Design the door that covers the pendulum and scale of a pyramid-shaped metronome. The front leans back 12.5°. Along its outer face the opening runs from a level sill to a cap 130.1 mm higher, and the case narrows from 85.4 mm wide at the sill to 29.1 mm at the cap. The cap's underside slopes, so 6 mm deep the opening ends 0.7 mm lower. The door lies over the side walls' edges, which are 6 mm under the front face, and the parked pendulum hangs just behind, so nothing may reach deeper than that. This includes a 0.2 mm card that is glued over the door's inner face. On the left it takes a piano hinge 90 mm long, centred 62 mm above the sill in height, with a leaf 6.6 mm wide and 0.7 mm thick and seven 1.6 x 5 countersunk screws at 13 mm pitch, 3.7 mm from the hinge line. That line runs 5.75 mm under the front face and 0.6 mm outside the left face, in a knuckle 2.2 mm thick. A hook on the right grips a 1.2 mm pin, 34 mm above the sill and 2.9 mm under the front face. Indoor use, opened daily; 2,000 a year.

With 6 mm of depth to the side walls, I make the door a mahogany board 5.7 mm thick, which leaves 0.3 mm behind it, and 0.1 mm behind the card. It is sawn, tapered, routed and varnished to match a wooden case.

The board keeps the case's full outer width, so its long edges continue the side faces, and their outer corners are rounded to 1.2 mm. Gaps of 0.5 mm at the sill and at the back of the cap let it swing and swell. Beside the leaning hinge the top edge rises about 1 mm before it is out from under the cap, whose slope widens the gap to 1.2 mm at the front.

The hinge leaf lies in a mortise 0.7 mm deep and 93 mm long with 1.5 mm corners from the cutter, so the leaf ends flush with the inner face. The hinge's knuckle would bite about 0.15 mm into a sharp outer edge of the mortise's floor, so that edge has a 0.3 mm chamfer, which clears the knuckle by 0.1 mm.

The seven pilots are 1.1 mm wide and end 4.6 mm from the inner face. The 5 mm screws run 0.4 mm past them, which leaves 0.7 mm of wood and keeps the front unbroken.

The hook's pin goes into a 0.75 mm pilot in the right edge, at mid-thickness, where the wood is least likely to split.

CAD program (OpenSCAD, mm):

```openscad
/*
Door.

The outer face lies on z = 0, with x to the right and y up the slope.
Heights count from the table; y = 0 is at height 11, so the sill is at y = 79.9.
*/

$fn = 96;

LEAN = 12.5;
BASE = 60;
CORNER_R = 1.2;
FOOT = 11;
SILL = 89;
TOP = 214;
WALL = 6;
DOOR_T = 5.7;
DOOR_GAP = 0.5;
FIT = 0.1;
PILOT = 1.1;
PIN_PILOT = 0.75;
CUTTER_R = 1.5;
SIN = sin(LEAN);
COS = cos(LEAN);
TAN = tan(LEAN);
HINGE_Z = 151;
HINGE_L = 90;
LEAF_W = 6.6;
LEAF_T = 0.7;
KNUCKLE_D = 2.2;
HINGE_DEPTH = 5.75;
HINGE_OUT = 0.6;
HINGE_HOLE = 3.7;
HINGE_PITCH = 26;
HOOK_Z = 121;
HOOK_DEPTH = 12.2;
HOOK_REACH = 9.3;
HOOK_T = 1;
EPS = 0.01;

// Half the case's width at height z, at a depth under its faces.
function half(z, depth = 0) = BASE - (z - FOOT) * TAN - depth / COS;

// How far up a wall height z lies, at a depth under its face.
function slope(z, depth = 0) = (z - FOOT + depth * SIN) / COS;

EDGE_LEAN = atan(SIN);  // of the long edges, seen square to the outer face
DOOR_TOP = slope(TOP, WALL) - DOOR_GAP;

// Frame on the hinge's axis: x into the door, y up the edge, z outwards
module at_hinge() {
    translate([-half(HINGE_Z, -HINGE_OUT), slope(HINGE_Z, HINGE_DEPTH), -HINGE_DEPTH])
        rotate([0, 0, -EDGE_LEAN])
            children();
}

// Frame of the case's face to the right of the door
module on_right_face() {
    rotate([LEAN - 90, 0, 0])
        translate([BASE, 0, 0])
            translate([-BASE, BASE, 0])
                rotate([0, 0, 90])
                    translate([0, -BASE, 0])
                        rotate([90 - LEAN, 0, 0])
                            children();
}

// Everything to the left of the case's right side, with a rounded long edge
module outline() {
    depth = 2 * WALL;
    translate([BASE, 0, 0])
        rotate([0, 0, EDGE_LEAN])
            rotate([90, 0, 0])
                linear_extrude(8 * BASE, center = true)
                    offset(r = CORNER_R)
                        offset(delta = -CORNER_R)
                            polygon([
                                [-2 * BASE, -depth],
                                [depth * SIN * TAN * cos(EDGE_LEAN), -depth],
                                [0, 0],
                                [-2 * BASE, 0]
                            ]);
}

// A leaning board with a level bottom and rounded long edges
module board() {
    intersection() {
        rotate([90, 0, 90])
            linear_extrude(2 * BASE, center = true)
                polygon([
                    [slope(SILL + DOOR_GAP, -EPS), EPS],
                    [slope(SILL + DOOR_GAP, DOOR_T), -DOOR_T],
                    [DOOR_TOP, -DOOR_T],
                    [DOOR_TOP, EPS]
                ]);
        outline();
        mirror([1, 0, 0]) outline();
    }
}

difference() {
    board();

    at_hinge() {
        // Hinge mortise
        translate([0, 0, HINGE_DEPTH - DOOR_T + LEAF_T - WALL])
            linear_extrude(WALL)
                offset(r = CUTTER_R)
                    square([2 * (LEAF_W + FIT - CUTTER_R), HINGE_L], center = true);

        // Chamfer on the outer edge of the mortise's floor, cut by a square bar that stands on edge around the knuckle
        rotate([0, 45, 0])
            cube([KNUCKLE_D + 2 * FIT, HINGE_L + 2 * CUTTER_R, KNUCKLE_D + 2 * FIT], center = true);

        // Hinge screws
        for (k = [-3:3])
            translate([HINGE_HOLE, k * HINGE_PITCH / 2, HINGE_DEPTH - DOOR_T]) {
                cylinder(d = PILOT, h = 4.6);
                cylinder(r1 = 1.6, r2 = 0, h = 1.6);
            }
    }

    // Latch pin
    on_right_face()
        translate([-half(HOOK_Z, HOOK_DEPTH), slope(HOOK_Z), 0])
            rotate([0, 0, -LEAN])
                translate([-HOOK_REACH, 0, HOOK_T + 0.5 - 6])  // in the door's edge
                    cylinder(d = PIN_PILOT, h = 6);
}
```
